Side plate that carries a powered left knee's torque down to the shank.

- Datum: knee axis, on the drive's output face; distances are down from the axis and front or rear of it.
- Drive: 56 mm boss, 6.5 mm high; eight M4 screws on an 81 mm circle, every 30° except at the quarter points.
- Stop buffers on the drive, at radius 55.5 to 63 mm, ending 0.75 mm short of the face; contact faces 76.5° either side of straight down. Travel: 120° of flexion and 1.5° past straight. Beside each buffer, at radius 52 to 55 mm, a steel nose stops the dog 5° later. Between the stops, screw heads lie 7.35 mm behind the face.
- Shank body: flush with the datum face, from 64 mm down. M6 threads at 82 mm down, 2 rear; 126 down, 33 front; 126 down, 12 rear. A 5 mm dowel at 108 down, 10 front.
- Shin arm: its outer leg lies 8 mm outboard of the datum face; two M6 screws pass at 73 and 97 down, 36 front.
- Load: 105 N m; also 500 N forward or rearward on the shin arm's yoke, 85 mm down and 132 mm inboard of the datum face. Two a year.

Drive and shank present one common plane, and the shin arm fixes the other side 8 mm away, so this is a flat plate with a dog on it. I mill it from 7075-T6. The 8 mm is enough to sink M4 and M6 heads flush, which keeps the outer face smooth; the arm lies clear of them.

The torque acts in the plate's own plane, where it is strong. Below the disc the plate is about 70 mm wide: 105,000 / (8 × 70² / 6) = 16 MPa, or about 19 MPa through the arm's upper screw hole. The eight M4 screws take 324 N each.

The yoke's 500 N acts 136 mm inboard of the plate's middle and twists it with 68 N m. That stresses it more: 68,000 / (0.31 × 70 × 8²) = 49 MPa in shear. With the 19 MPa it makes √(19² + 3 × 49²) = 87 MPa, against a yield point of about 500 MPa. The twist also pulls the outermost M4 screws with about 360 N each.

The buffers are 153° apart and the travel is 121.5°, so the dog is 31.5° wide. It points 59° forward of straight down, because flexing carries it rearward. It stands 6.8 mm proud of the plate, deep enough to meet the buffers and 0.55 mm clear of the screw heads, and it reaches in to radius 52 mm to meet the steel noses. A 3 mm rim beside it covers the buffers out to radius 60 mm and leaves most of their outer 3 mm bare.

Three screws and the dowel join the plate to the shank body; the arm's two screws only pass through.

The part in CadQuery (millimetres):

```python
"""Left knee cheek. x points outboard along the knee axis, y to the rear and z up.
x = 0 is the leg's middle plane; the drive's output face, the datum, lies at x = 24."""

import math
import cadquery as cq

KNEE_RANGE = (-1.5, 120)
CLEARANCE = {2.5: 2.9, 3: 3.4, 4: 4.5, 5: 5.5, 6: 6.6}
SUNK_HEAD = 2.24  # diameters
LEAD_IN = 0.5
ACTUATOR_W = 64
DRUM_R = 60
SPRING_PCD = 81
SPRING_SCREWS = 12
STOP_ANGLE = 72
DOG_RAMP = 12
STOP_R = 52
STOP_OUTER_R = 63
BUFFER_HALF = 31.5
DOG_Z = 49.2
LINK_FACE_Z = 56
CAP_BOSS_D = 56
LINK_DISC_R = 50
GUARD_T = 3
LINK_T = ACTUATOR_W - LINK_FACE_Z
CAP_ANGLES = (0, 90, 180, 270)
LINK_ANGLES = [a for a in range(0, 360, 360 // SPRING_SCREWS) if a not in CAP_ANGLES]
CHEEK_X = ACTUATOR_W / 2 - LINK_T
CHEEK_END = -140
BODY_TOP = -64
BODY_FRONT = -48
BODY_HALF = 28
CHEEK_SCREWS, ARM_SCREWS = [(2, -82), (-33, -126), (12, -126)], [(-36, -73), (-36, -97)]
CHEEK_DOWEL = [(-10, -108)]
SIDE = [(-40, -10, 0), (BODY_FRONT, BODY_TOP, 30), (BODY_FRONT, CHEEK_END, 8), (BODY_HALF, CHEEK_END, 8), (BODY_HALF, -95, 60), (20, -62, 40), (40, -10, 0)]


def polar(r, angle):
    return r * math.cos(math.radians(angle)), r * math.sin(math.radians(angle))


def level(x):
    """The workplane at x, drawn in y, z."""
    return cq.Workplane("YZ", origin=(x, 0, 0))


def round_corners(body, thickness, corners):
    """Fillets the upright edges of a plate on the datum, each given as (y, z, radius)."""
    for y, z, r in corners:
        if r:
            middle = (CHEEK_X + thickness / 2, y, z)
            body = body.edges(cq.selectors.NearestToPointSelector(middle)).fillet(r)
    return body


def side(thickness):
    body = level(CHEEK_X).polyline([p[:2] for p in SIDE]).close().extrude(thickness)
    return round_corners(body, thickness, SIDE)


def sector(x, inner, outer, start, end, thickness):
    middle = (start + end) / 2
    return (
        level(x)
        .moveTo(*polar(inner, start))
        .lineTo(*polar(outer, start))
        .threePointArc(polar(outer, middle), polar(outer, end))
        .lineTo(*polar(inner, end))
        .threePointArc(polar(inner, middle), polar(inner, start))
        .close()
        .extrude(thickness)
    )


# the dog that runs between the stops
dog_angle = -90 - sum(KNEE_RANGE) / 2
half = 180 - STOP_ANGLE - BUFFER_HALF - (KNEE_RANGE[1] - KNEE_RANGE[0]) / 2
first, last = dog_angle - half, dog_angle + half
dog_height = LINK_FACE_Z - DOG_Z
dog = sector(CHEEK_X - dog_height, STOP_R, STOP_OUTER_R, first, last, dog_height)

# where the dog's outer arc runs into the front of the body
dog_corner = (-45.044, -44.046, 4.5)

plate = (
    level(CHEEK_X)
    .circle(LINK_DISC_R)
    .extrude(LINK_T)
    .union(side(LINK_T))
    .union(sector(CHEEK_X, LINK_DISC_R - 8, STOP_OUTER_R, first, last, LINK_T))
)
plate = round_corners(plate, LINK_T, [(*polar(LINK_DISC_R, first), 4.5), dog_corner, (27.883, -41.503, 4.5)])

# a rim that covers most of the stops' width
ramps = (
    level(CHEEK_X)
    .polyline([
        polar(DRUM_R - 1, first - DOG_RAMP),
        polar(STOP_OUTER_R, first),
        polar(STOP_R, dog_angle),
        polar(STOP_OUTER_R, last),
        polar(DRUM_R - 1, last + DOG_RAMP),
        (0, 0),
    ])
    .close()
    .extrude(GUARD_T)
)
guard = (
    level(CHEEK_X)
    .circle(DRUM_R)
    .extrude(GUARD_T)
    .union(side(GUARD_T))
    .union(sector(CHEEK_X, STOP_R, STOP_OUTER_R, first, last, GUARD_T))
    .union(ramps)
)
guard = round_corners(guard, GUARD_T, [(-59.545, -7.369, 4.5), dog_corner, (22.898, -55.459, 4.5)])

cheek = plate.union(guard).union(dog)

# pilot bore with its lead-in
cheek = cheek.cut(level(CHEEK_X).circle(CAP_BOSS_D / 2).extrude(LINK_T))
cheek = cheek.edges(cq.selectors.NearestToPointSelector((CHEEK_X, 0, 0))).chamfer(LEAD_IN)

# screws and dowel, from the outboard face
result = (
    cheek.copyWorkplane(level(CHEEK_X + LINK_T))
    .pushPoints([polar(SPRING_PCD / 2, a) for a in LINK_ANGLES])
    .cskHole(CLEARANCE[4], SUNK_HEAD * 4, 90)
    .pushPoints(CHEEK_SCREWS)
    .cskHole(CLEARANCE[6], SUNK_HEAD * 6, 90)
    .pushPoints(ARM_SCREWS)
    .hole(CLEARANCE[6])
    .pushPoints(CHEEK_DOWEL)
    .hole(5)
)
```
